Users bolt grippers to this turning face of a pneumatic rotary table, using eight M6 screws on a 43 mm circle, a 28 H9 recess for a 5 mm spigot, a 60 h9 rim and a 4 mm pin on the hole circle midway between two holes. Below it, with the top of a 30 mm bore ball bearing's inner ring as datum, a steel spindle ends at -3 mm with a 9 mm bore, six M4 threads on an 18 mm circle and, midway between two of them, a 3 mm dowel at 12 mm radius standing 2.4 mm proud; a fixed ring, 38.5 mm inside and 61 mm outside, reaches up to +2.5 mm and carries index marks for reading the angle to 5 degrees. It carries 3.1 N m of torque, 147 N sideways and 137 N down at 29 mm radius, and 4,000 are made a year.

The bearing centres the table, so a 29.96 mm pilot enters its bore by 2.7 mm and a 33 mm shoulder sits on the inner ring. The pilot ends 0.3 mm above the spindle, which makes the six M4 screws clamp the ring and not the spindle's end. The dowel has a radial slot, so it sets the angle and can't fight the pilot.

I turn it from 6061-T6 bar and anodise it. The disc is 10 mm thick, and its underside clears the fixed ring by 0.5 mm. Through a plain through hole, a user's screw that enters more than 10.5 mm would strike the ring and jam the table, so the M6 holes are blind, with 0.6 mm left under the drill's point. That leaves 7 mm of thread, which strips at about 17 kN, while a fully tightened 8.8 screw pulls about 10 kN. The user's instructions must limit the screws to 7 mm below the face, since a longer one binds in the hole before it clamps the gripper. The M4 heads sit in a 26 mm well below the 28 mm recess, out of the way of the tool's spigot.

The rim is engraved 0.1 mm deep, with long ticks at the tool holes and shorter ones at 5 degrees or closer.

The part in CadQuery (millimetres):

```python
"""Table, face up. The brief's datum, the top of the bearing's inner ring, is at z = 41."""

import math
import cadquery as cq

CLEAR = {3: 3.4, 4: 4.5}
POINT = 140  # drills of the mill and the lathe
LEAD = 0.3  # lead-in at the mouths of holes
PIN_D = 4
UPPER = (30, 42, 7, 33.8, 38.2)  # 6806
UPPER_Z = 34
UPPER_TOP = UPPER_Z + UPPER[2]
HEAD_Z1 = 38
DOWEL_D = 3
DOWEL_R = 12
DOWEL_FIT = 0.02  # tight in the spindle, free in the table
TABLE_D, TABLE_Z, TABLE_TOP, TABLE_EDGE = 60, 44, 54, 1.0  # h9 register
RECESS_D, RECESS_Z, RECESS_LEAD = 28, 47.5, 1.0  # H9 register
WELL_D, WELL_Z, THROUGH_D = 26, 43.3, 9
PILOT_D = UPPER[0] - 0.04  # centres the table in the bearing
HUB_D, HUB_Z = 33, HEAD_Z1 + 0.3  # clear of the spindle's end, so that the screws clamp the inner ring between both shoulders
DOWEL_SLOT_L, DOWEL_SLOT_DEPTH = 3.6, 2.6  # radial, so that the dowel clocks the table and the pilot alone centres it
TOOL_M, TOOL_HOLES, TOOL_R = 6, 8, 21.5
TOOL_DRILL, TOOL_THREAD, TOOL_DRILLED = 5.0, 7, 8.5  # blind, so that no user's screw reaches the fixed ring
SLOT_ANGLE, SLOT_L, SLOT_DEPTH = 202.5, 6, 4.5  # takes an ISO 2338 4 mm dowel
TABLE_M = 4
TABLE_SCREWS = 6
TABLE_SCREW_R = 9
TABLE_SCREW_ANGLE = 30
TICK_D, TICK_DEPTH = 0.794, 0.1  # ticks as wide as the smallest cutter leaves them
TICKS = [(3.6, (0,)), (3, (10, 15, 20, 25, 30, 35)), (2.4, (-8, -6, -4, -2, 2, 4, 6, 8))]  # length, and angles from each tool hole


def polar(r, angle):
    return r * math.cos(math.radians(angle)), r * math.sin(math.radians(angle))


TOOL_SPOTS = [polar(TOOL_R, 360 / TOOL_HOLES * k) for k in range(TOOL_HOLES)]
TABLE_SPOTS = [polar(TABLE_SCREW_R, TABLE_SCREW_ANGLE + 360 / TABLE_SCREWS * k) for k in range(TABLE_SCREWS)]


def tip(d, angle=POINT):
    """Length of a drill's point."""
    return d / 2 / math.tan(math.radians(angle / 2))


def turned(outline):
    """A solid of revolution from (radius, length) corners."""
    return cq.Workplane("XZ").polyline(outline).close().revolve(360, (0, 0), (0, 1))


def hole(d, depth, lead=0.0, point=POINT):
    """A drilled hole that goes down from z = 0."""
    mouth = [(d / 2 + lead + 0.5, 0.5), (d / 2, -lead)] if lead else [(d / 2, 0.5)]
    return turned([(0, 0.5), *mouth, (d / 2, -depth), (0, -depth - (tip(d, point) if point else 0))])


def slot(plane, length, width, depth):
    """A blind slot along the plane's x with a chamfered mouth, that goes in along the plane's normal."""
    mouth = cq.Workplane(plane).slot2D(length + 2 * LEAD, width + 2 * LEAD).extrude(LEAD, taper=45)
    return cq.Workplane(plane).slot2D(length, width).extrude(depth).union(mouth)


def table_outline():
    """The outside from the hub up, and the inside from the face down."""
    r, recess, well, bore, pilot = TABLE_D / 2, RECESS_D / 2, WELL_D / 2, THROUGH_D / 2, PILOT_D / 2
    outside = [(pilot - LEAD, HUB_Z), (pilot, HUB_Z + LEAD), (pilot, UPPER_TOP), (HUB_D / 2, UPPER_TOP), (HUB_D / 2, TABLE_Z), (r - LEAD, TABLE_Z), (r, TABLE_Z + LEAD),
               (r, TABLE_TOP - TABLE_EDGE), (r - TABLE_EDGE, TABLE_TOP)]
    inside = [(recess + RECESS_LEAD, TABLE_TOP), (recess, TABLE_TOP - RECESS_LEAD), (recess, RECESS_Z), (well + LEAD, RECESS_Z), (well, RECESS_Z - LEAD), (well, WELL_Z),
              (bore + LEAD, WELL_Z), (bore, WELL_Z - LEAD)]
    return outside, inside


r, (outside, inside) = TABLE_D / 2, table_outline()
table = turned([(THROUGH_D / 2, HUB_Z), *outside, *inside])

tool_hole = hole(TOOL_M, TOOL_THREAD, LEAD, None).union(hole(TOOL_DRILL, TOOL_DRILLED)).val()
table = table.cut(
    cq.Workplane("XY", origin=(0, 0, TABLE_TOP))
    .pushPoints(TOOL_SPOTS)
    .eachpoint(lambda loc: tool_hole.moved(loc), True)
)
table = table.cut(
    cq.Workplane("XY").pushPoints(TABLE_SPOTS).circle(CLEAR[TABLE_M] / 2).extrude(WELL_Z)
)

# Slots for the user's pin and for the spindle's dowel
pin_plane = cq.Plane((*polar(TOOL_R, SLOT_ANGLE), TABLE_TOP), (*polar(1, SLOT_ANGLE), 0), (0, 0, -1))
dowel_plane = cq.Plane((DOWEL_R, 0, HUB_Z), (1, 0, 0), (0, 0, 1))
table = table.cut(slot(pin_plane, SLOT_L, PIN_D, SLOT_DEPTH))
table = table.cut(slot(dowel_plane, DOWEL_SLOT_L, DOWEL_D + DOWEL_FIT, DOWEL_SLOT_DEPTH))

# Scale
for length, angles in TICKS:
    spots = [polar(r + TICK_D / 2 - TICK_DEPTH, 360 / TOOL_HOLES * k + a) for k in range(TOOL_HOLES) for a in angles]
    table = table.cut(
        cq.Workplane("XY", origin=(0, 0, TABLE_Z)).pushPoints(spots).circle(TICK_D / 2).extrude(length)
    )

result = table
```
